Two swing arms carry a robot's drive wheels. This piece ties them into one cradle, so that they rise and fall together. Datum: the midpoint between the arms, at axle height.

- The arms' inner faces stand 114 mm to each side. Each has two 5.5 mm holes at datum height, 7.5 ahead and 7.5 behind.
- At 92 to each side a fixed vertical post, 8 mm thick, passes through. Round it a spring, 19 outside and 15.8 inside, presses down with 47 N, or 57 N at the top of the travel. It is 34 long under a ceiling 40 above the datum.
- A 14 mm rubber washer on each post stops the upward travel on this piece.
- The cradle turns about a level axis 49 ahead, 5.1° down and 8.3° up.
- The motors begin 23 behind the datum.

1,000 a year, indoors.

The springs want a flat seat 6 above the datum, and the arms want a square end to bolt to. Flat bar gives both: 25 x 12 in 6061-T6, sawn to 228, then drilled and tapped in a jig. Each end has two M5 threads, 15 apart, to match the arms' holes.

The two post holes are the only fine point. When the cradle is fully up, the bar's edge shifts 6 × sin 8.3° = 0.9, and its middle 49 × (1 − cos 8.3°) = 0.5. A post of 8 therefore needs 1.4 all round. A hole of 11.5 gives 1.75, and still leaves the 14 mm washer a land to strike, about 2.6 wide on one side when the cradle is fully up.

Stress does not matter. At a hole 13.5 x 12 is left, with a section modulus of 324 mm³. The wheels stand outside the arms, their middles 148 to each side and so 56 beyond the springs. On that lever 57 N makes at most 57 × 56 / 324 = 10 MPa. The stops can bring more: on a high sill the two wheels may carry the whole robot, 17 kg, or 83 N each. They stand 90 behind the cradle's axis and the posts 49, so each post and its spring then press with 83 × 90 / 49 = 152 N, which makes at most 152 × 56 / 324 = 26 MPa. 6061-T6 yields at about 240.

The part in CadQuery (millimetres):

```python
"""Cross bar. It makes one cradle of both swing arms, so that the body cannot roll on its springs.

It is drawn standing on one end. z runs along the bar; once it is fitted, x points to the rear and y up. The datum lies at z = 114.
"""

import math
import cadquery as cq

MOTOR_X = 114  # from the datum to each arm's inner face, where the bar ends
FLAT_BAR, BAR_HOLES = (25, 12), 15  # width and thickness of the stock, and the pitch of the screws in each end
SPRING_X = 92
SPRING_POST_HOLE = 11.5


def tan(degrees):
    return math.tan(math.radians(degrees))


def tapped_hole(x, d, core, thread, depth):
    """A blind tapped hole with the drill's point."""
    return (
        cq.Workplane("XZ", origin=(x, 0, 0))
        .polyline([
            (0, 0),
            (d / 2, 0),
            (d / 2, thread),
            (core / 2, thread),
            (core / 2, depth),
            (0, depth + core / 2 / tan(59)),
        ])
        .close()
        .revolve(360, (0, 0), (0, 1))
    )


BAR_THREAD = (5, 4.2, 13, 16)
CROSS_BAR_L = 2 * MOTOR_X
SPRING_POST_HOLES = [MOTOR_X - SPRING_X, MOTOR_X + SPRING_X]

bar = cq.Workplane("XY").box(*FLAT_BAR, CROSS_BAR_L, centered=(True, True, False))

for x in (-BAR_HOLES / 2, BAR_HOLES / 2):
    end_hole = tapped_hole(x, *BAR_THREAD)
    bar = bar.cut(end_hole).cut(end_hole.mirror("XY", (0, 0, MOTOR_X)))

spring_posts = (
    cq.Workplane("XZ")
    .pushPoints([(0, z) for z in SPRING_POST_HOLES])
    .circle(SPRING_POST_HOLE / 2)
    .extrude(FLAT_BAR[1], both=True)
)

result = bar.cut(spring_posts)
```
